Three of these hold a laser cutting head off the collision mount on a robot's wrist, so that a 20 mm lead can turn in between them to the middle. The mount's face and the head's bracket stand 68 mm apart, each with 16 mm seats 2 mm deep at 135°, 225° and 315° on a 64 mm circle; M6 x 90 screws come through the bracket and bite in the mount. The bracket side weighs 4.6 kg, centred about 80 mm beyond the bracket's face, and moves quickly in every direction; 60 stays are needed a year.

The screw should do the pulling and the stay only the pushing, so the stay is a plain column with a clear hole and no threads of its own. Tightening one M6 then clamps mount, stay and bracket together.

It is 72 mm long, which fills the 68 mm gap and both 2 mm seats. At 15.9 mm it drops into the 16 mm seats, and they hold it sideways. The 6.6 mm hole is eleven diameters long, so it is drilled from both ends to meet in the middle.

Aluminium saves weight at the wrist and is strong enough. The section is π/4 × (15.9² - 6.6²) = 164 mm², and a screw tightened to 9 kN presses it with 55 MPa. The bar is turned to length with 0.5 mm chamfers, then painted with both end faces and the 2 mm beside them masked. A coat of 0.05 mm would use up the play in the seats, and paint under the end faces would creep and slacken the screw.

CAD program (build123d, mm):

```python
"""Head stay."""

import functools
import math
from collections import namedtuple
from build123d import *

LEAD_IN = 0.5
SEAL_LEAD_IN = (1.5, 2.6)  # out and deep, for a seat that takes an O-ring; this part has none
PITCH = {3: 0.5, 4: 0.7, 5: 0.8, 6: 1, 8: 1.25, 10: 1.5, 12: 1.75, 16: 2}
CLEAR = {3: 3.4, 4: 4.5, 5: 5.5, 6: 6.6, 8: 9, 10: 11, 12: 13.5, 16: 17.5}
STAY_D = 16
STAY_L = 72
WAYS = {"+X": Vector(1, 0, 0), "-X": Vector(-1, 0, 0), "+Y": Vector(0, 1, 0), "-Y": Vector(0, -1, 0), "+Z": Vector(0, 0, 1), "-Z": Vector(0, 0, -1)}
MIDDLE = [(0, 0)]
Cut = namedtuple("Cut", "kind way level d depth spots")


def point(way, level, spot=(0, 0)):
    u, v = spot
    return Vector({"X": (level, u, v), "Y": (u, level, v), "Z": (u, v, level)}[way[1]])


def facing(way, level=0, spot=(0, 0), toward=(1, 0)):
    """The plane at that spot which looks along way."""
    return Plane(origin=point(way, level, spot), x_dir=point(way, 0, toward), z_dir=WAYS[way])


def across(axis, level=0):
    """The sketch plane square to an axis whose coordinates are those of spots."""
    return facing({"X": "+X", "Y": "-Y", "Z": "+Z"}[axis], level)


def shifted(spots, by):
    return [(s[0] + by[0], s[1] + by[1], *s[2:]) for s in spots]


def polar(r, degrees):
    return r * math.cos(math.radians(degrees)), r * math.sin(math.radians(degrees))


def bearing_of(spot):
    return math.degrees(math.atan2(spot[1], spot[0]))


def oblong(w, h, r, centre=(0, 0)):
    return shifted([(a * (w / 2 - r), b * (h / 2 - r), r) for a, b in ((-1, -1), (1, -1), (1, 1), (-1, 1))], centre)


def tangents(circles, grow=0):
    """For each corner of an outline: where it begins, its middle, where it ends, its centre and its radius."""
    circles = [(u, v, r + grow) for u, v, r in circles]
    out = [bearing_of((b[0] - a[0], b[1] - a[1])) - math.degrees(math.acos((a[2] - b[2]) / math.dist(a[:2], b[:2]))) for a, b in zip(circles, circles[1:] + circles[:1])]
    corners = []
    for k, (u, v, r) in enumerate(circles):
        sweep = (out[k] - out[k - 1]) % 360 - 360 * (r < 0)
        corners.append((*shifted([polar(r, out[k - 1] + sweep * f) for f in (0, 0.5, 1)], (u, v)), (u, v), r))
    return corners


def outline(circles, axis="Z", level=0, grow=0):
    with BuildSketch(across(axis, level)) as sketch:
        if len(circles) == 1:
            with Locations(circles[0][:2]):
                Circle(circles[0][2] + grow)
        else:
            corners = tangents(circles, grow)
            with BuildLine():
                for k, corner in enumerate(corners):
                    Line(corners[k - 1][2], corner[0])
                    ThreePointArc(*corner[:3])
            make_face()
    return sketch.sketch


def polygon(points, axis="Z", level=0):
    with BuildSketch(across(axis, level)) as sketch:
        with BuildLine():
            Polyline(*points, close=True)
        make_face()
    return sketch.sketch


def prism(circles, axis, start, end, grow=0, mode=Mode.ADD):
    extrude(outline(circles, axis, start, grow), end - start, dir=WAYS["+" + axis], mode=mode)


def rod(d, start, end, axis="Z", spot=(0, 0), mode=Mode.ADD):
    prism([(*spot, d / 2)], axis, start, end, mode=mode)


def stepped(start, *steps, edge=LEAD_IN):
    """A turned profile (radius, z) from steps (diameter, up to z), with both ends chamfered; edge is negative in a bore."""
    points = []
    for d, end in steps:
        slight = bool(points) and 0.012 < abs(d / 2 - points[-1][0]) < 0.1
        points += [(d / 2, start + slight), (d / 2, end)]
        start = end
    (r0, z0), (r1, z1) = points[0], points[-1]
    return [(r0 - edge, z0), (r0, z0 + abs(edge)), *points[1:-1], (r1, z1 - abs(edge)), (r1 - edge, z1)] if edge else points


def turned(outside, inside=None, mode=Mode.ADD):
    inside = inside or [(0, outside[0][1]), (0, outside[-1][1])]
    revolve(polygon([*outside, *inside[::-1]], "Y"), Axis.Z, mode=mode)


def pilot_hole(kind, d, depth):
    """Diameter and depth of the drilled hole under a thread or a reamed hole."""
    return (round(d - PITCH[d], 2), depth + 3 * PITCH[d]) if "tap" in kind else (d - 0.2, depth + 2)


@functools.cache
def cutter(kind, d, depth):
    with BuildPart() as tool:
        if kind == "pocket":
            prism(oblong(*d), "Z", 0, -depth)
        elif "seat" in kind:
            out, deep = SEAL_LEAD_IN if kind == "sealed seat" else (LEAD_IN, LEAD_IN)
            turned([(d / 2, -depth), (d / 2, -deep), (d / 2 + out, 0)])
        elif kind in ("blind tap", "blind ream", "jig ream"):
            core, deep = pilot_hole(kind, d, depth)
            depth = deep - 0.2 if kind == "jig ream" else depth  # in a jig the reamer goes to the bottom
            revolve(polygon([(0, -deep - core / 2 * math.tan(math.radians(20))), (core / 2, -deep), (core / 2, -depth), (d / 2, -depth), (d / 2, 0), (0, 0)], "Y"), Axis.Z)
        elif kind == "blind drill":
            turned([(d / 2, -depth), (d / 2, 0)], [(0, -depth - d / 2 * math.tan(math.radians(31))), (0, 0)])
        else:
            rod(d, 0, -depth)
    return tool.part


def machine(cuts):
    for cut in cuts:
        tool = cutter(cut.kind, cut.d, cut.depth)
        with Locations(*[facing(cut.way, cut.level, spot) for spot in cut.spots]):
            add(tool, mode=Mode.SUBTRACT)


STAY_PROFILE = stepped(0, (STAY_D - 0.1, STAY_L))
STAY_CUTS = [Cut("drill", way, level, CLEAR[6], STAY_L / 2 + 1, MIDDLE) for way, level in (("-Z", 0), ("+Z", STAY_L))]

with BuildPart() as stay:
    turned(STAY_PROFILE)
    machine(STAY_CUTS)

result = stay.part
```
